Design the contact that joins one solid copper wire to a circuit board when a punch-down tool drives the wire in unstripped (IEC 60352-4). Heights are from the board's top.

- Wire: copper 0.40 to 0.64 mm, 0.7 to 1.1 mm over the insulation. It comes to rest on a ledge at 6 mm.
- The contact stands on the diagonal of a 2.8 mm square plastic pocket with 0.2 mm corner radii, at 45 degrees to the wire. The pocket's floor is at 1.2 mm; a slot of 1.1 x 0.4 mm goes through it.
- The housing's guide ribs end at about 10 mm and must hold the wire before it is cut.
- Board: 1.6 mm thick, 1 mm plated hole, soldered below.
- The tool pushes with up to 100 N, shared with the housing once the wire is down.
- 1.5 A, dry indoor air, a joint that lasts without care.
- 7,680,000 a year.

The joint lives on spring pressure, so the metal must be springy and conduct well: phosphor bronze, 0.4 mm to suit the floor slot, stamped in a progressive die and tinned for the copper and the solder.

The width is 3.3 mm. On the diagonal its corners clear the pocket by about 0.1 mm, so this is nearly the widest that fits, and it gives two arms of 1.475 mm. The slot between them is 0.35 mm, narrower than the thinnest wire. It runs down to 2.7 mm, well below the wire, so the arms have length to spring. A V 1.9 mm wide leads in. The top is at 9 mm, below the guide ribs, so the wire is held before it is cut.

Barbs on the root bite 0.04 mm a side into the floor slot. The tail reaches 0.8 mm through the board. Shoulders rest on the floor, but with their rounded corners only on about 0.72 mm²: the whole 100 N would be about 140 MPa, too much for plastic. The ledge has to take its share, which is to be tested.

The part in CadQuery (millimetres):

```python
"""Contact fork. Lies in its flat: the tail points to -y, and y = 0 is the board's top."""

import cadquery as cq

TAIL_L = 2.4
ROOT_W = 1.1
ROOT_BARB = 0.04
PLAY = 0.1
CELL_FLOOR = 1.2
FORK_W, FORK_T, FORK_H, FORK_TAIL, FORK_R = 3.3, 0.4, 9, 0.7, 0.2
GRIP_W, GRIP_Z, VEE_W, VEE_H = 0.35, 2.7, 1.9, 1.2


def root_edge(tail, top):
    """One edge of the fork's root, (x, y), from the tail up: a ramp to a barb that bites into the end of the floor slot."""
    return [(tail / 2, 0), (ROOT_W / 2 + ROOT_BARB, top / 2), ((ROOT_W - PLAY) / 2, top / 2), ((ROOT_W - PLAY) / 2, top)]


FORK_HALF = [(0, -TAIL_L), (FORK_TAIL / 4, -TAIL_L), (FORK_TAIL / 2, FORK_T - TAIL_L), *root_edge(FORK_TAIL, CELL_FLOOR),
             (FORK_W / 2, CELL_FLOOR), (FORK_W / 2, FORK_H), (VEE_W / 2, FORK_H), (0, FORK_H - VEE_H)]

grip = (
    cq.Workplane("XY")
    .center(0, FORK_H)
    .slot2D(2 * (FORK_H - GRIP_Z), GRIP_W, 90)
    .extrude(FORK_T, both=True)
)

fork = (
    cq.Workplane("XY")
    .polyline(FORK_HALF)
    .close()
    .extrude(FORK_T / 2, both=True)
    .edges("|Z")
    .edges(">X")
    .fillet(FORK_R)
    .mirror("YZ", union=True)
    .cut(grip)
)

result = fork
```
